The press's ram strikes this part with 10 kN, or 20 kN on a doubled sheet, up to 600 times a minute. It passes the blow to a punch stem and holds down the return spring. Heights are from the spring's upper end.

The spring is 22 mm inside and 34 mm outside, pushes with up to 2.1 kN and must be centred. The stem is threaded M12 x 1.25 and ends at +15 mm. Four grooves run down from its end to +4 mm, 90 degrees apart and 4.2 mm wide, with floors 3.8 mm from the axis. After sharpening, the part is set up to 2.5 mm higher on the stem and locked at any quarter turn with a hex key.

A tubular cover hangs from this part. Its lip has a 32 mm bore and is 3.2 mm thick; the tube is 38 mm outside.

The struck face must be flat, between +14 and +17 mm, and above the stem. Oil mist enters the stem through it. Make 4,000 a year.

Repeated blows ask for toughness, so I use 42CrMo4 at about 40 HRC, turned from bar.

- The struck face is at +16 mm, 1 mm above the stem, so the ram hits the head and not the thread's end. The open bore lets the mist in.
- The thread runs through all 24 mm. It engages 23 mm of stem when new and 20.5 mm at the highest setting.
- The lower 8 mm is a 21 mm spigot that centres the spring.
- Two radial M6 holes at +8 mm, 90 degrees apart, take dog-point screws. Both find a groove at each quarter turn, which gives steps of 0.31 mm. At 37 mm across, the head still hides 10 mm long screws when they are backed out 3 mm to clear the thread.
- The cover's lip presses on a ground step, 32.06 mm across. The step is 3.5 mm high, so the lip stays 0.3 mm clear of the spring.

The part in FreeCAD (millimetres):

```python
"""Head."""

import FreeCAD as App
import Part
from FreeCAD import Vector

EDGE = 0.4  # broken edges
STEM_D = 12
SPIGOT_D, SPIGOT_L, SPIGOT_CHAMFER = 21, 8, 1  # centres the spring
LIP_BORE = 32
HEAD_D, HEAD_H, CROWN_H, CROWN_D, RIM_CHAMFER = 37, 16, 4, 33, 0.8
STEP_D, STEP_H = LIP_BORE + 0.06, 3.5  # the lip's press seat
SCREW_D, SCREW_Z, SCREW_MOUTH, SCREW_ANGLES = 6, 8, 7, (0, 90)

# Half section as (radius, z), with the stem's bore and the chamfers
profile = [
    (STEM_D / 2 + EDGE, -SPIGOT_L),
    (SPIGOT_D / 2 - SPIGOT_CHAMFER, -SPIGOT_L),
    (SPIGOT_D / 2, -SPIGOT_L + SPIGOT_CHAMFER),
    (SPIGOT_D / 2, 0),
    (STEP_D / 2 - EDGE, 0),
    (STEP_D / 2, EDGE),
    (STEP_D / 2, STEP_H),
    (HEAD_D / 2 - RIM_CHAMFER, STEP_H),
    (HEAD_D / 2, STEP_H + RIM_CHAMFER),
    (HEAD_D / 2, HEAD_H - CROWN_H),
    (CROWN_D / 2, HEAD_H),
    (STEM_D / 2 + EDGE, HEAD_H),
    (STEM_D / 2, HEAD_H - EDGE),
    (STEM_D / 2, -SPIGOT_L + EDGE),
]
points = [Vector(r, 0, z) for r, z in profile]
section = Part.Face(Part.makePolygon(points + points[:1]))
head = section.revolve(Vector(0, 0, 0), Vector(0, 0, 1), 360)

# Set screws, from the axis outward, with 90 degree countersinks that run on past the rim
sink = SCREW_MOUTH / 2 + 1
hole = Part.makeCylinder(SCREW_D / 2, HEAD_D / 2, Vector(0, 0, SCREW_Z), Vector(1, 0, 0))
mouth = Part.makeCone(0, sink, sink, Vector(HEAD_D / 2 - SCREW_MOUTH / 2, 0, SCREW_Z), Vector(1, 0, 0))
for a in SCREW_ANGLES:
    for tool in (hole, mouth):
        head = head.cut(tool.rotated(Vector(0, 0, 0), Vector(0, 0, 1), a))

result = head
Part.show(result)
```
